Turning this spindle in its nut sets a hand pipette's volume; pushing it drives the piston. Sizes in mm, heights from its lower end, at rest and set to 100 µL. A sprung piston head bears on that end, its 4.8 spigot standing 4 inside. A figure ring, bore 8.8, must turn with the spindle, which slides 15.5 down through it. The ring's two opposite keys, 1.8 and 2.4 wide, lie from 2.8 to 4.75 up and reach in to 3.55 from the axis. The nut, thread 7 x 1.25, lies from 38.3 to 44.3 and climbs 11.25 for the lowest setting. Half a turn above 100 µL the spindle must stop against its underside, inside a clear width of 12.2. The knob seats at 63. Its socket, 6.8 deep and 5.44 across, has flats 4.44 apart; a 2.2 tapping screw enters 7.5. Nut, ring and piston head are acetal. Up to 10.4 N axially, without creep. 15 to 40 °C, 100,000 a year.

Thread, grooves and flats all have to stay true along their length, so the mould splits along the axis and none of them needs draft. The spindle is injection moulded in acetal, which slides well on most materials, but squeaks and wears when it runs dry on acetal. Nut, ring and piston head are acetal too, so the spindle's thread and lower end are greased. The two grooves face the mould halves.

They are 2.0 and 2.6 mm wide, 0.1 mm a side over the keys, and flare at the mouth to find them. They run 22.9 mm up, because the upper key edge gets to 4.75 + 15.5 = 20.25 mm.

A 10.2 mm collar ends 37.7 mm up, 0.625 mm below the nut: half a turn of 1.25 mm pitch. The thread's slope is only 1.25 / (π x 7) = 0.06, so the axial force hardly tries to turn it.

Above the thread, a 5.4 mm end with flats 4.4 mm apart carries the knob, with a 1.8 mm pilot hole 9 mm deep for the screw. From below the spindle is hollow. The 5.1 mm mouth takes the piston head's spigot, and the coring avoids a thick section.

The part in CadQuery (millimetres):

```python
"""Spindle."""

import math

import cadquery as cq

DRAFT = 0.55
PITCH = 1.25
TURNS = 9
BLOW_OUT = 3
SETTING = TURNS * PITCH
STROKE = SETTING + PITCH
OVERRUN = PITCH / 2  # the dial runs five clicks past each end of the range
FULL_STROKE = STROKE + BLOW_OUT
RING_Z = 120
RING_PITCH = 5.7
UNITS_H = 6
UNITS_Z = RING_Z + 2 * RING_PITCH
RUNNING = 0.1
SHOULDER_Z = 195
PILOT_D = 1.8
PILOT_L = 9
SPINDLE_Z, SPINDLE_THREAD, SHAFT_D, SPIGOT_D, SPIGOT_AF = 132, 7, 8.6, 5.4, 4.4
KEY_R, KEYS = 3.45, {1: 1.8, -1: 2.4}  # side and width: unequal, so that the units ring fits one way
CUP_FLOOR = 1.2
CUP_Z = SHOULDER_Z - STROKE - CUP_FLOOR
LEDGE_TOP_Z = CUP_Z - BLOW_OUT
LEDGE_Z = LEDGE_TOP_Z - 2
NUT_H = 6
NUT_Z = LEDGE_Z - NUT_H
STOP_Z, NOSE_Z = NUT_Z - OVERRUN, LEDGE_Z + SETTING + OVERRUN  # the spindle's collar and the knob's nose end the dial
THREAD_Z = (STOP_Z + 0.9, NOSE_Z - 0.25)


def revolved(*profile):
    """A body of revolution about Z from its corners: (radius, z)."""
    return cq.Workplane("XZ").polyline(profile).close().revolve(360, (0, 0, 0), (0, 1, 0))


def spindle_room():
    step, top = STOP_Z - SPINDLE_Z - 3, SHOULDER_Z - PILOT_L - 1.5 - SPINDLE_Z
    return revolved((0, 0), (2.55, 0), (2.2, step), (1.5, step + 1.5), (1.33, top), (0, top))


collar, relief, shoulder, top = (z - SPINDLE_Z for z in (STOP_Z, *THREAD_Z, SHOULDER_Z))
keyway = UNITS_Z + UNITS_H + FULL_STROKE + 2 - SPINDLE_Z

spindle = revolved((0, 0), (SHAFT_D / 2 - 0.4, 0), (SHAFT_D / 2, 0.6), (SHAFT_D / 2, collar - 2.5), (5.1, collar - 1.5), (5.1, collar),
                   (SPIGOT_D / 2, collar), (SPIGOT_D / 2, relief), (SPINDLE_THREAD / 2, relief), (SPINDLE_THREAD / 2, shoulder), (0, shoulder))
spigot = (
    cq.Workplane("XY", origin=(0, 0, shoulder))
    .circle(SPIGOT_D / 2)
    .extrude(top - shoulder)
    .intersect(cq.Workplane("XY").box(SPIGOT_AF, 10, 2 * top + 2))
)
spindle = spindle.union(spigot)

for side, width in KEYS.items():  # keyways with flared mouths
    half = width / 2 + RUNNING
    spindle = spindle.cut(
        cq.Workplane("YZ", origin=(side * (KEY_R + 1), 0, 0))
        .polyline([(-half - 0.4, 0), (half + 0.4, 0), (half, 1), (half, keyway), (-half, keyway), (-half, 1)])
        .close()
        .extrude(1, both=True)
    )

spindle = spindle.cut(spindle_room())
pilot_end = PILOT_D / 2 - PILOT_L * math.tan(math.radians(DRAFT))
spindle = spindle.cut(revolved((0, top - PILOT_L), (pilot_end, top - PILOT_L), (PILOT_D / 2, top), (0, top)))

result = spindle
```
